This neck joins a prosthetic elbow to the ring in the wearer's socket and lets the arm turn by hand, 80° each way. Heights are from the elbow axis, which runs along y. The elbow frame offers two faces at z 10.5 mm, out to radius 32.5, with M2.5 screws from below at x ±29, y ±5. An M2 cover screw enters radially at z 13.2, 17° from x. The cover reaches up to z 16.7; its inside has radius 32.6, with flats at y ±30.4.

The ring has its underside at z 17 and an M60 × 0.75 thread from z 23 to 30. Its 2.5 mm stop dog, at z 19.5, reaches in to radius 28.6; mid-turn is at 310°. A wave spring, 54.4 to 58.4 mm across, presses on the neck at z 28.5 with 300 N. The neck goes on over a 53 mm circuit board that stands on the frame.

About the elbow axis, the drive's nose needs radius 17.2 out to y 29.8, and a lock ring radius 24.7 at y 14 to 21. Beyond that ring, the drive's housing and its swinging stop lugs need radius 22.5 out to y 22.7, narrowing to 18.7 at y 26.1. The neck carries 70 N m about that axis, near sweat. We need 100 a year.

The neck is a running thread and a structural joint in one, so I turn it from 7075-T6 tube and hard-anodise it. The thread must finish 0.1 mm under size, at 59.9 mm, to run greased without galling. A 50 µm hard coat grows outward by half its thickness, which adds 4 × 0.025 = 0.1 mm to the pitch diameter. So before anodising the thread is cut 0.2 mm under size on the pitch diameter, and to 59.85 mm over the crests. The five tapped holes are plugged in the bath, because the coat would narrow their threads by the same 0.1 mm and the screws would bind.

Below the flange only two legs remain, each 23 mm wide. They stand 58 mm apart at the screws, so 70 N m puts 1.2 kN on a leg, or 600 N on each M2.5 screw. Between them the drive has its room: an 18 mm notch for the nose, and an arc-shaped pocket up to z 18.3 for the lock ring and the stop lugs.

The stop groove is 3.6 mm wide, because the thread lifts the 2.5 mm dog by 0.33 mm over the full turn. Round 4.7 mm holes end it at 80° each way. Its floor leaves 1.2 mm of wall. One leg stands right under it, so 1.2 kN runs through a strip of about 23 × 1.2 mm, at 44 MPa. The screws sit 1.4 mm outside the middle of that strip. If it had to bend alone, that would add about 306 MPa, or 350 MPa in all, and 7075-T6 yields at about 480 MPa. The bore is 54 mm, which passes the circuit board.

The model, in OpenSCAD:

```openscad
// Neck.

$fn = 96;
TURNED_FN = 360;
eps = 0.01;

TURN_RANGE = 80;
PITCH = 0.45;  // M2.5
RING_Z = 17;
NECK_R = 30;
NECK_BORE_R = 27;
NECK_FLANGE_Z = 15.8;
NECK_SHOULDER = 16.7;
NECK_TOP = 28.5;
NECK_CREST_R = NECK_R - 0.05;  // the arm turns on this M60 x 0.75 thread, which is cut under size, hard anodised and greased
// room in the neck for the lock ring and the drive's stop lugs
RELIEF_R = 28.5;
RELIEF_W = 5.4;
RELIEF_Z = 18.3;
RELIEF_HALF = 48;
FLANGE_SCREW_Z = 19.5;
STOP_ANGLE = 310;
STOP_DOG = 2.5;
STOP_GROOVE_R = 28.2;
STOP_GROOVE_W = 3.6;
STOP_END_D = 4.7;
STOP_HALF = TURN_RANGE - (STOP_END_D - STOP_DOG) / 2 / NECK_R * 180 / PI;
STOP_ENDS = [STOP_ANGLE - STOP_HALF, STOP_ANGLE + STOP_HALF];
BALL_FLAT = 31.7;
DOME_ANGLE = 17;
DOME_Z = 13.2;
LUG_Z1 = 10.5;
LUG_R = 32.5;

NECK_PROFILE = [
    [NECK_BORE_R, LUG_Z1 + 0.4],
    [NECK_BORE_R + 0.4, LUG_Z1],
    [LUG_R, LUG_Z1],
    [LUG_R, NECK_SHOULDER],
    [NECK_CREST_R, NECK_SHOULDER],
    [NECK_CREST_R, NECK_TOP - 0.5],
    [NECK_CREST_R - 0.5, NECK_TOP],
    [NECK_BORE_R + 0.2, NECK_TOP],
    [NECK_BORE_R, NECK_TOP - 0.2]
];

module block(x0, x1, y0, y1, z0, z1) {
    translate([min(x0, x1), min(y0, y1), min(z0, z1)])
        cube([abs(x1 - x0), abs(y1 - y0), abs(z1 - z0)]);
}

// A blind thread, with its tap drill three pitches deeper.
module tapped(d, depth) {
    translate([0, 0, -eps]) {
        cylinder(d = d, h = depth + eps);
        cylinder(d = d - PITCH, h = depth + 3 * PITCH + eps);
    }
}

module relief() {
    middle_r = RELIEF_R - RELIEF_W / 2;
    bottom = NECK_FLANGE_Z - eps;
    height = RELIEF_Z - bottom;

    rotate([0, 0, 90 - RELIEF_HALF])
        rotate_extrude(angle = 2 * RELIEF_HALF, $fn = TURNED_FN)
            translate([RELIEF_R - RELIEF_W, bottom])
                square([RELIEF_W, height]);
    for (a = [90 - RELIEF_HALF, 90 + RELIEF_HALF])
        rotate([0, 0, a])
            translate([middle_r, 0, bottom])
                cylinder(d = RELIEF_W, h = height);
}

// the stop screw's travel
module stop_groove() {
    rotate([0, 0, STOP_ENDS[0]])
        rotate_extrude(angle = STOP_ENDS[1] - STOP_ENDS[0], $fn = TURNED_FN)
            translate([STOP_GROOVE_R, FLANGE_SCREW_Z - STOP_GROOVE_W / 2])
                square([10, STOP_GROOVE_W]);
    for (a = STOP_ENDS)
        rotate([0, 0, a])
            translate([STOP_GROOVE_R, 0, FLANGE_SCREW_Z])
                rotate([0, 90, 0])
                    cylinder(d = STOP_END_D, h = 3);
}

module neck() {
    difference() {
        rotate_extrude($fn = TURNED_FN)
            polygon(NECK_PROFILE);

        for (side = [1, -1]) {
            block(-40, 40, side * 11.5, side * 40, 0, NECK_FLANGE_Z);
            block(-40, 40, side * (BALL_FLAT - 1.4), side * 40, 0, RING_Z + 1);
        }
        block(-9, 9, 0, 40, 0, RING_Z + 0.5);  // room for the drive's nose
        relief();
        stop_groove();

        for (x = [-29, 29], y = [-5, 5])
            translate([x, y, LUG_Z1])
                tapped(2.5, 3.8);

        rotate([0, 0, DOME_ANGLE])
            translate([LUG_R - 7, 0, DOME_Z])
                rotate([0, 90, 0])
                    cylinder(d = 2, h = 7 + eps);
    }
}

neck();
```
